Design the rolling wheel of a track roller, which is also the outer race of its bearing. Its axis is 19.5 mm from a flat, hardened rail. Taken from the wheel's middle plane, contact 10 mm wide may reach 5.85 mm to the rear or 5.15 mm to the front, and a fixed plate lies 9.35 mm to the rear and needs 1 mm of clearance. Two rows of eight 5.953 mm balls run inside it at 3.05 mm each side, on a 25.3 mm pitch circle, with 0.0025 mm of clearance across the balls left at this part. A rubber seal snaps in at each end and must turn with the wheel: its free rim is 31.9 mm across, spans 6.4 to 7.3 mm from the middle and slopes inward beyond that. The working load is 1 kN with 200 N of side drag, in dust and oil mist. Output is 50,000 a year.

Spread over 10 mm of rail, 1 kN presses on the tread with 0.418 × √(1000 × 210,000 / (10 × 19.5)) = 434 MPa, and the balls press harder still. The ring is therefore 100Cr6, forged, turned from both sides, hardened, ground and polished.

The tread is 39 mm in diameter. Its cylindrical part, about 12.9 mm wide, covers every position of the rail, and a 0.5 mm blend leads into the 25 degree bevels. At 16.3 mm wide, the ring clears the plate by 1.2 mm. The wall over each raceway is 3.9 mm. The raceways' 3.1 mm radius and depth of about 1.1 mm let them take side drag both ways.

Each seal groove has a 31.5 mm floor, which squeezes the rim by 0.2 mm a side. Its outer wall slopes at 45 degrees and wedges the seal against the shoulder at 6.4 mm. The 31 mm mouth has a chamfered edge for the seal to enter.

CAD program (CadQuery, mm):

```python
"""Outer ring."""

from math import radians, tan
import cadquery as cq

BALL_D = 5.953  # 15/64 inch, grade 5
PITCH_D = 25.3
ROW = 3.05  # from the middle of the ring to each row
RACE_R = 3.1  # 0.52 x ball
PLAY = 0.005  # radial clearance of the whole bearing, class C2; the balls are matched to the raceways, and half of it is left at this ring
OUTER_RACE_D = PITCH_D + BALL_D + PLAY / 2
TREAD_D = 39
WIDTH = 16.3
FACE = WIDTH / 2
FACE_D = 33
BEVEL = 25  # degrees off the face; the same at the rear
BEVEL_Z = FACE - (TREAD_D - FACE_D) / 2 * tan(radians(BEVEL))
TREAD_BLEND = 0.5
MOUTH_D, MOUTH_EDGE = 31, 0.2
OUTER_SHOULDER_D = 29.1
GROOVE_D, GROOVE_W, GROOVE_Z = 31.5, 1, 6.4  # the seal groove's floor, and the shoulder on which the seal sits
WEDGE_Z = GROOVE_Z + GROOVE_W + (GROOVE_D - MOUTH_D) / 2  # a 45 degree outer wall wedges the seal onto the shoulder

section = [(TREAD_D / 2, BEVEL_Z), (FACE_D / 2, FACE),
           (MOUTH_D / 2, FACE), (MOUTH_D / 2, WEDGE_Z), (GROOVE_D / 2, GROOVE_Z + GROOVE_W),
           (GROOVE_D / 2, GROOVE_Z), (OUTER_SHOULDER_D / 2, GROOVE_Z)]
section += [(r, -z) for r, z in reversed(section)]

race = (
    cq.Workplane("XZ")
    .moveTo(OUTER_RACE_D / 2 - RACE_R, ROW)
    .circle(RACE_R)
    .revolve(360, (0, 0, 0), (0, 1, 0))
)

ring = (
    cq.Workplane("XZ")
    .polyline(section)
    .close()
    .revolve(360, (0, 0, 0), (0, 1, 0))
    .edges("%CIRCLE")
    .edges(cq.selectors.RadiusNthSelector(-1))
    .fillet(TREAD_BLEND)
    .faces("<Z or >Z")
    .edges(cq.selectors.RadiusNthSelector(0))
    .chamfer(MOUTH_EDGE)
    .cut(race)
    .cut(race.mirror("XY"))
)

result = ring
```
